- Covers the wheeled base of a lobby robot and carries its range sensors and charging contacts.
- Datum: the robot's axis at the floor; angles from the front.
- Rests on eight M4 standoffs, tops 168 mm high, radius 300 mm, at ±20°, ±60°, ±100° and ±140°.
- Below: bumper, 78 mm high. Above: skirt hem at 205 mm, deck at 221 mm. Four screw heads under the deck, at radius 170 mm, reach down to 216.6 mm.
- Posts and leads pass up within radius 161 mm.
- Tyres 165 mm across and 50 mm wide, 230 mm to each side and 5 mm behind the axis, rise until their centres are 95 mm high and 3 mm behind it.
- A lidar, 76 mm across, hangs 228 mm ahead of the axis down to 184 mm, and scans just above that.
- Nine range sensors, every 40° from the front: two 7.9 mm barrels each, 20 mm apart upright, middle 139 mm high.
- Contacts with 10 mm necks at 173° and 187°, and a 12 mm receiver between, 98 mm high.
- 300 a year.

This is a wide, shallow shell that carries only small units, so I vacuum form it in ABS and paint it. Side, ledge and collar stretch the sheet to about 1.7 times its area, so it starts 5 mm thick to leave a wall of 3 mm on average. The side starts at radius 328 mm, 1 mm above the bumper, and leans in 1.5° to leave the tool.

A ledge at 171 mm lies on the standoffs and passes 13 mm under the lidar. Behind the lidar an open collar, leaning 8°, rises to 215 mm. It clears posts and leads, and hides the inside from anyone who looks in under the hem.

The risen tyres reach 177 mm, higher than the ledge, so an arch of 88.5 mm radius crosses the cover above them. Its inside stays about 2 mm clear of the tyres at full rise. Its top is at 184 mm, so it doesn't enter the lidar's view.

The sensor, contact and receiver holes in the side can't be formed and are drilled in a jig, as are the eight screw holes.

CAD program (build123d, mm):

```python
"""Base cover."""

import math
from itertools import pairwise
from build123d import *

CUT = Mode.SUBTRACT
KEEP = Mode.INTERSECT
UP = (0, 0, 1)
DOWN = (0, 0, -1)
LEFT = (1, 0, 0)
CLEAR = {3: 3.4, 4: 4.5, 5: 5.5, 6: 6.6, 8: 9}  # clearance holes, by thread


def sin(a):
    return math.sin(math.radians(a))


def cos(a):
    return math.cos(math.radians(a))


def tan(a):
    return math.tan(math.radians(a))


def around(r, angles):
    """Places on a circle, by their angles from the front."""
    return [(r * sin(a), -r * cos(a)) for a in angles]


def facing(origin, out, x=None):
    """A plane whose z points along out."""
    return Plane(origin, x_dir=x or (Vector(UP).cross(Vector(out)) if abs(Vector(out).Z) < 0.99 else LEFT), z_dir=out)


WALL = 3
BUMPER_TOP = 78
BASE_R, BASE_LOW, BASE_TOP, BASE_DRAFT = 328, BUMPER_TOP + 1, 171, 1.5
DRUM_R, DRUM_TOP, DRUM_DRAFT = 172, 215, 8  # the base cover's raised middle, behind the lidar
ARCH_R, ARCH_Z, ARCH_END, ARCH_ROUND = 88.5, 95.5, 270, 24  # its arch over the sprung wheels, under the lidar's plane
STEP = 40  # degrees between the range sensors, and between the screws of the ledge
SONAR_ANGLES, SONAR_Z, SONAR_GAP, SONAR_D = [k * STEP for k in range(-4, 5)], 139, 20, 8  # all round
LEDGE_HOLES = around(300, [side * (STEP / 2 + k * STEP) for side in (1, -1) for k in range(4)])
CONTACT_ANGLES = (173, 187)
CONTACT_Z = 98
CONTACT_HOLE = 10.3
BEACON_D = 12  # the eye of the dock receiver, between the contacts


def base_radius(z):
    return BASE_R - (z - BUMPER_TOP) * tan(BASE_DRAFT)


def base_face(angle, z):
    """The base cover's side at an angle from the front; z points out of it."""
    return facing((*around(base_radius(z), [angle])[0], z), (*around(cos(BASE_DRAFT), [angle])[0], sin(BASE_DRAFT)))


AXLE_Y = 5


def box(x0, x1, y0, y1, z0, z1):
    return Solid.make_box(abs(x1 - x0), abs(y1 - y0), abs(z1 - z0), Plane((min(x0, x1), min(y0, y1), min(z0, z1))))


def slab(z0, z1):
    return box(-500, 500, -500, 500, z0, z1)


def drill(d, places=((0, 0),), on=Plane.XY, depth=None):
    """Holes in the part that is being built: through, or depth to each side of the plane."""
    with Locations(on), Locations(*places):
        Hole(d / 2, depth)


def rounded(corners):
    """A sketch through corners (x, y) or (x, y, radius)."""
    turn = sum(a[0] * b[1] - a[1] * b[0] for a, b in pairwise([*corners, corners[0]]))
    with BuildSketch() as shape:
        Polygon(*[c[:2] for c in corners[::1 if turn > 0 else -1]], align=None)
        for x, y, r in (c for c in corners if len(c) == 3):
            fillet(shape.vertices().sort_by_distance((x, y, 0))[0], r)
    return shape.sketch


def turned(corners):
    """A solid turned about z from corners (r, z) or (r, z, radius)."""
    with BuildPart() as solid:
        with BuildSketch(Plane.XZ):
            add(rounded(corners))
        revolve(axis=Axis.Z)
    return solid.part


def base_body(wall=0, low=BASE_LOW, high=DRUM_TOP):
    def drum(z):
        return DRUM_R - wall + (DRUM_TOP - z) * tan(DRUM_DRAFT)
    top = BASE_TOP - wall
    r, end, edge = ARCH_R - wall, ARCH_END - wall, ARCH_ROUND - wall
    with BuildPart() as body:
        add(facing((0, AXLE_Y, ARCH_Z), LEFT, DOWN) * turned([(0, -end), (r, -end, edge), (r, end, edge), (0, end)]))
        add(slab(ARCH_Z, DRUM_TOP), mode=KEEP)
        add(turned([(0, low), (base_radius(low) - wall, low), (base_radius(top) - wall, top, 8 - wall), (drum(top), top, 6 + wall), (drum(high), high), (0, high)]))
        fillet(body.edges(Select.NEW), 5 + wall)
    return body.part


with BuildPart() as cover:
    add(base_body())
    add(base_body(WALL, 0, DRUM_TOP + 10), mode=CUT)
    drill(CLEAR[4], LEDGE_HOLES, Plane.XY.offset(BASE_TOP), 10)
    for angle in SONAR_ANGLES:
        drill(SONAR_D, [(0, SONAR_GAP / 2), (0, -SONAR_GAP / 2)], base_face(angle, SONAR_Z), 6)
    for angle in CONTACT_ANGLES:
        drill(CONTACT_HOLE, on=base_face(angle, CONTACT_Z), depth=6)
    drill(BEACON_D, on=base_face(180, CONTACT_Z), depth=6)

result = cover.part
```
